Under the deck of a screening bucket is a shallow closed box that stiffens the seat of a vibrator. This part is an upright web inside it, running front to back. Datum: the inner corner of back wall and deck, with distances forward and down.

1. Above is the deck's underside, level, to 242 mm forward. There the sheet turns down 70 degrees. Both bends have a 6 mm inside radius.
2. Below is a 4.76 mm bottom sheet. Its inner face runs from 262 mm forward, 43 mm down, to the back wall, 139 mm down.
3. The bottom sheet goes on last, after which nobody can reach inside. It may have openings cut in it.
4. A threaded seat for the vibrator lies against one side of the web.
5. Load: 4.55 kN, turning through all directions 33 times a second.
6. Damp inside.

800 a year are needed.

What makes this web awkward is its last joint: the bottom sheet closes the box before it can be joined from within. So the lower edge carries a tab, 230 mm long and 11 mm high, that passes through a slot in the sheet. It stands about 6 mm proud below, and is welded from outside.

The rest of the outline fills the box, 43 mm deep at the front and 139 mm at the back. The two upper corners are cut off by 12 mm, which clears the 6 mm bends.

I use 6.35 mm S235 plate, laser cut. Taken as a simple beam with the load in the middle, where it is 91 mm deep, it sees 4,550 x 262 / 4 / 8,760 = 34 MPa each way. That ignores the help of deck and bottom sheet. The plate alone would bear it under a load that never rests, but the welds along its edges might not: they feel the full swing of 68 MPa, and ordinary fillet welds last without end at some 40 MPa. With a strip of only 50 mm of each sheet counted in, the section modulus grows to about 8,760 + 50 x 4.76 x 91 = 30,400 mm³, and the swing falls to 68 x 8,760 / 30,400 = 20 MPa. That is low enough, and as dearer steel makes no better welds here, cheap steel will do.

The part in CadQuery (millimetres):

```python
"""Deck rib."""

from math import cos, radians, sin, tan
import cadquery as cq

T3 = 3.04
T5 = 4.76
T6 = 6.35
T8 = 7.94
BEND_R = {T3: 4, T5: 6, T6: 10, T8: 12}
DECK_FRONT = 345
BACK_Y = 98
DECK_LIP_ANGLE = 70
UNDERPLATE_AT = 42
TAB_LENGTH = 230
TAB_HEIGHT = 11
RIB_SNIPE = 12

DECK_RUN = DECK_FRONT - BACK_Y - T5
lip = radians(DECK_LIP_ANGLE)
UNDERPLATE = (
    DECK_RUN + UNDERPLATE_AT * cos(lip) + BEND_R[T5] * sin(lip),
    -BEND_R[T5] - UNDERPLATE_AT * sin(lip) + BEND_R[T5] * cos(lip),
)

top = [(0, 0), (DECK_RUN + BEND_R[T5] * tan(lip / 2), 0)]
foot = [UNDERPLATE, (0, UNDERPLATE[1] - UNDERPLATE[0] / tan(lip))]
foot_middle = ((foot[0][0] + foot[1][0]) / 2, (foot[0][1] + foot[1][1]) / 2, 0)

tab = (
    cq.Workplane("XY")
    .transformed(offset=foot_middle, rotate=(0, 0, 90 - DECK_LIP_ANGLE))
    .rect(TAB_LENGTH, 2 * TAB_HEIGHT)
    .extrude(T6)
)

result = (
    cq.Workplane("XY")
    .polyline(foot[::-1] + top[::-1])
    .close()
    .extrude(T6)
    .edges("|Z")
    .edges(">Y")
    .chamfer(RIB_SNIPE)
    .union(tab)
)
```
